On a robot's lifting shaft, two rubber buffers come down with the shaft and must land on something that stands still, although the nut below them spins. Heights count from the top of the nut bearing's fixed flange, which is 64 mm across and 6 mm thick, with six clearance holes for M4 on a 56 mm circle over threads 8 mm deep; the bearing's fixed ring, 48 mm across, rises 15 mm, the spinning nut, 31 mm across, rises 24 mm, and the 16 mm shaft runs through the centre. The buffers are 28 mm across with a 16.5 mm bore and must be stopped at 31 mm against a drive force of 250 N; the yearly need is 1,000.

The buffers need a fixed floor above a spinning nut, so I put an upside-down cup over the nut and stand it on the bearing's fixed flange. It is round throughout, so it is turned from 6061 and then drilled.

The outside matches the flange at 64 mm. The bore is 48.4 mm, which passes over the fixed ring with 0.2 mm a side and centres the cup on it. The roof is 5 mm thick, so its underside lies at 26 mm, 2 mm clear of the nut.

The hole in the roof is 18 mm, 1 mm clear of the shaft all round. It leaves the buffer a ring from 18 to 28 mm to land on, 361 mm², so 250 N presses with only 0.7 MPa.

Six 4.5 mm holes run the full height through the wall. Long screws through them clamp cup and bearing flange together into the threads below, so the cup needs no fixing of its own.

CAD program (FreeCAD, mm):

```python
"""Stop cup. It stands still over the screw nut, so that the upper buffers never land on what spins."""

import math
import FreeCAD as App
import Part
from FreeCAD import Vector

STROKE = 150
CLEAR = {3: 3.4, 4: 4.5, 5: 5.5, 6: 6.6, 8: 9}
LEAD = 0.5  # lead-in chamfer
TRAY_TOP = 237
QUILL_Z = 124.5
QUILL_L = 375
NUT = dict(ring=48, ring_l=15, flange=64, flange_t=6, circle=56, end=36, end_z=16, tail=31, end_circle=26)
COLLAR_T = 14
BUFFER_T = 5
BUFFER_GAP = 0.5
COLLAR_DOWN = 3
CUP_ROOF, CUP_HOLE, CUP_BORE = 5, 18, NUT["ring"] + 0.4
PILLAR_L = 40
SUPPORT_T = 10
SUPPORT_RECESS = 2
SUPPORT_Z = TRAY_TOP + PILLAR_L
SCREW_NUT_Z = SUPPORT_Z + SUPPORT_T - SUPPORT_RECESS + NUT["flange_t"]
CUP_H = QUILL_Z + QUILL_L - COLLAR_DOWN - COLLAR_T - 2 * BUFFER_T - STROKE - BUFFER_GAP - SCREW_NUT_Z


def sin(angle):
    return math.sin(math.radians(angle))


def cos(angle):
    return math.cos(math.radians(angle))


def polar(radius, angle):
    return radius * cos(angle), radius * sin(angle)


def bolt_circle(diameter, count):
    return [polar(diameter / 2, 360 * k / count) for k in range(count)]


def at_height(points, z):
    return [Vector(x, y, z) for x, y in points]


BEARING_SCREWS = bolt_circle(NUT["circle"], 6)


def section(*points):
    """Half section (radius, height) for a revolve about z."""
    corners = [Vector(r, 0, z) for r, z in points]
    return Part.Face(Part.makePolygon(corners + corners[:1]))


def drill(shape, places, diameter, depth):
    return shape.cut([Part.makeCylinder(diameter / 2, depth, place, Vector(0, 0, -1)) for place in places])


def cup_outside():
    r = NUT["flange"] / 2
    return [(r - LEAD, 0), (r, LEAD), (r, CUP_H - LEAD), (r - LEAD, CUP_H)]


def cup_inside():
    r, roof = CUP_BORE / 2, CUP_H - CUP_ROOF
    return [(r + LEAD, 0), (r, LEAD), (r, roof), (CUP_HOLE / 2, roof), (CUP_HOLE / 2, CUP_H)]


cup = section(*cup_outside(), *cup_inside()[::-1]).revolve(Vector(0, 0, 0), Vector(0, 0, 1), 360)
cup = drill(cup, at_height(BEARING_SCREWS, CUP_H), CLEAR[4], CUP_H)

result = cup
Part.show(result)
```
